A thin tube, the needle, guides solder wire to the tip of a soldering iron. It hangs on an upright rod beside the iron. Two identical jaws join needle and rod, one on each.

- Rod and needle are both 4 mm across. Their axes lie in parallel planes 7 mm apart.
- Operators set the needle's height, its reach and its angle, normally 45°. One M3 × 20 screw, square to those planes, must lock all three; a nut and a jam nut take 4.8 mm of it.
- The wire pushes along the needle with up to 25 N.
- The tip runs at up to 500 °C a few centimetres away, so the jaws get warm.
- They ride on a lightly sprung iron, so keep them light.
- With two irons on a robot, 1,200 jaws are needed a year.

One screw has to lock two rods and an angle, so each jaw is a slit clamp and the pair sits face to face on that screw. Tightening it closes both slits and presses the jaws together. When it is loose, everything must slide and turn. A bore of the rods' own 4 mm would leave no play, so it is reamed to 4.02 mm.

Each jaw is 7 mm thick, which puts the rods 7 mm apart. Two jaws and the nuts take 18.8 mm of the 20 mm screw.

The bore lies 6 mm from the screw, and a 1 mm slit runs from the bore past the screw to the open end. Behind the bore 2 mm of metal acts as the hinge. The screw is about 9 mm from it and the bore's centre 3 mm, so the rod is squeezed with up to three times the screw's force. The cheeks limit that force: beside the bore they are 1.5 mm thick and 9 mm wide, and with the screw 6 mm away 6061-T6 would yield there at about 155 N. That would still be enough to stop rod and needle from sliding under 25 N.

It wouldn't hold the angle. The 25 N acts 6 mm from the screw and turns the joint with 150 N mm, while at 155 N the friction between the jaws and under the screw's head holds only about 120 N mm. If the screw were tightened harder, cheeks of 6061 would bend for good.

6061 is light, and it stands warmth that would soften a printed plastic jaw, but it is too weak here. The jaw is therefore made of 17-4 PH stainless steel, hardened to H900 after machining (yield 1,170 MPa), and the screw is tightened to 0.25 N m, which gives about 420 N. The cheeks then see about 750 MPa, and the angle holds about 330 N mm. This steel is stiff: closing the 0.02 mm of play takes about 200 N of the 420 N. The other 220 N squeeze the rod with up to 660 N, where a push of 25 N needs about 85 N at a friction of 0.15. Above about 0.39 N m these cheeks bend for good too, so operators need a torque driver. A jaw weighs 5 g; in 6061 it would weigh 2 g. The jaw is milled from both sides, then drilled and slit from the side.

The model, in build123d:

```python
"""Swivel jaw. Two of these lie back to back on one screw, which closes both slits and locks the angle."""

import math
from build123d import *

EAST = (1, 0, 0)
DOWN = (0, 0, -1)
CLEARANCE = {3: 3.4, 4: 4.5, 5: 5.5, 6: 6.6, 8: 9, 10: 11}
ROD_D, ROD_PLAY = 4, 0.02  # the bore is reamed; more play would cost grip
JAW_T, JAW_W, JAW_REACH, JAW_SLIT = 7, 9, 6, 1
ON_BASE = (Align.CENTER, Align.CENTER, Align.MIN)


def block(x0, x1, y0, y1, z0, z1, mode=Mode.ADD):
    with Locations(((x0 + x1) / 2, (y0 + y1) / 2, (z0 + z1) / 2)):
        Box(abs(x1 - x0), abs(y1 - y0), abs(z1 - z0), mode=mode)


def holes(points, way, d, depth, point=False, mouth=0):
    """Holes from points along way; point: they end in the drill's cone; mouth: diameter of a 90 degree countersink."""
    with Locations(*[Plane(p, z_dir=way) for p in points]):
        Cylinder(d / 2, depth, align=ON_BASE, mode=Mode.SUBTRACT)
        if mouth:
            Cone(mouth / 2, d / 2, (mouth - d) / 2, align=ON_BASE, mode=Mode.SUBTRACT)
        if point:
            with Locations((0, 0, depth)):
                Cone(d / 2, 0, d / 2 / math.tan(math.radians(70)), align=ON_BASE, mode=Mode.SUBTRACT)


# 17-4 PH stainless steel, hardened to H900 after machining
with BuildPart() as jaw:
    block(-JAW_T / 2, JAW_T / 2, -4.5, JAW_REACH + 4, -JAW_W / 2, JAW_W / 2)
    holes([(0, JAW_REACH, JAW_W / 2)], DOWN, ROD_D + ROD_PLAY, JAW_W)
    holes([(-JAW_T / 2, 0, 0)], EAST, CLEARANCE[3], JAW_T)
    block(-JAW_SLIT / 2, JAW_SLIT / 2, -4.5, JAW_REACH, -JAW_W / 2, JAW_W / 2, Mode.SUBTRACT)

result = jaw.part
```
